At the very tip of a gutter robot's auger, something has to bite into packed wet leaves first. It sits on the flat front end of a 23 mm round core, which is the datum. The core carries two opposite bars, 2.6 thick, that reach 22 mm from the axis and start at the datum. At right angles to them it has two slots, 4.2 wide, open to the front from about 9 mm radius outward, with 1 mm free depth before the rubber flaps in them begin. The flaps slide in from the front, and only this part keeps them there. An M3 nut lies on the axis 4 mm behind the datum. The auger turns at 500 rpm both ways, 25 mm above the gutter floor, and a single edge may have to take the full 0.9 N m. The part wears and should be replaceable. 40,000 a year.

It meets grit and packed debris head-on, so I mould it in nylon with 30 % glass. A dome 23 mm across and 10.8 long carries on the core, and two wings continue its bars out to 22 mm.

The wings' front edges sweep back by 6.6 mm toward the tips, so their inner teeth bite before the outer ones, and tear the leaves. Within about 7 mm of the axis no edge stands out of the dome; its smooth front leads the first tooth by 1 mm, and only pushes the leaves aside. So as drawn the part doesn't bite first, as it has to. The wings' front edges must come 1.5 mm forward, and with them the end of the block that trims the wings: the edges then start 4.5 mm from the axis, just outside the screw's recess, and lead the dome by over 1 mm. With 0.9 N m on one tip, 41 N bend the 2.5 mm wing with about 55 MPa where it leaves the core's radius. This material holds that.

One M3 screw on the axis makes it replaceable. Its head lies in a recess 3.8 mm deep, out of the wear. A screw alone would loosen in one direction of turning, so two pegs, 4 wide and just under 1 mm long, stand in the core's slots and take the torque. They end 0.05 mm short of the rubber flaps, and so keep them in. A ring-shaped hollow from behind keeps the dome's wall between 2 and 2.9 mm. The sleeve round the screw stays 3.7 mm thick, and is where voids would form.

The model, in CadQuery:

```python
"""Breaker. z runs along the auger's axis: the core's front end, the datum, lies at z = -177, and the part points to -z. The wings lie along y, the pegs along x."""

import math
import cadquery as cq

DRAFT = 0.6
CORE_D = 23
CORE_Y = (-177, -86)
BAR_R, BAR_T, BLADE_Y = 22, 2.4, (-176, -116)
EJECTOR_T = 4
BREAKER_SEAT = CORE_Y[0] - 7

radius, back = CORE_D / 2, CORE_Y[0]
tip, teeth = back - 10.8, 6
edge = [(r, tip + 0.2 + 6.6 * ((r - 4.5) / (BAR_R - 4.5)) ** 1.25 + 0.7 * (k % 2)) for k in range(2 * teeth) for r in [4.5 + (BAR_R - 4.5) * k / (2 * teeth - 1)]]

# toothed wings, narrowing towards the tip
taper = (back - tip) * math.tan(math.radians(DRAFT))
envelope = (
    cq.Workplane("XY", origin=(0, 0, back))
    .rect(BAR_T + 0.1, 2 * (BAR_R + 1))
    .workplane(offset=tip - back)
    .rect(BAR_T + 0.1 - 2 * taper, 2 * (BAR_R + 1 - taper))
    .loft(ruled=True, combine=True)
)
wings = (
    cq.Workplane("YZ")
    .polyline(edge + [(BAR_R + 0.05, back), (4.5, back)])
    .close()
    .extrude(BAR_T, both=True)
    .mirror("XZ", union=True)
    .intersect(envelope)
)

# round body, its nose rounded with radius 9
lean = math.atan(0.1 / (back - tip))
setback = 9 / math.tan((math.pi / 2 + lean) / 2)
body = (
    cq.Workplane("XZ")
    .moveTo(0, back)
    .lineTo(radius, back)
    .lineTo(radius - 0.1 + setback * math.sin(lean), tip + setback * math.cos(lean))
    .tangentArcPoint((radius - 0.1 - setback, tip), relative=False)
    .lineTo(0, tip)
    .close()
    .revolve(360, (0, 0, 0), (0, 1, 0))
)

groove = (
    cq.Workplane("XZ")
    .polyline([(5.3, back), (radius - 2, back), (radius - 2.2, back - 3.6), (5.5, back - 7.4)])
    .close()
    .revolve(360, (0, 0, 0), (0, 1, 0))
)

# screw hole, and the head's recess that widens towards the tip
mouth_r = 7.2 / 2 + (BREAKER_SEAT - tip + 1) * math.tan(math.radians(1))
bore = (
    cq.Workplane("XZ")
    .polyline([
        (0, back),
        (3.3 / 2, back),
        (3.3 / 2, BREAKER_SEAT),
        (7.2 / 2, BREAKER_SEAT),
        (mouth_r, tip - 1),
        (0, tip - 1),
    ])
    .close()
    .revolve(360, (0, 0, 0), (0, 1, 0))
)

# two pegs in the rubber flaps' slots keep it from turning
pegs = (
    cq.Workplane("XY", origin=(0, 0, back))
    .pushPoints([(-10.5, 0), (10.5, 0)])
    .rect(11.2 - 9.8, EJECTOR_T)
    .extrude(BLADE_Y[0] - 0.05 - back)
)

result = body.union(wings).cut(groove).cut(bore).union(pegs)
```
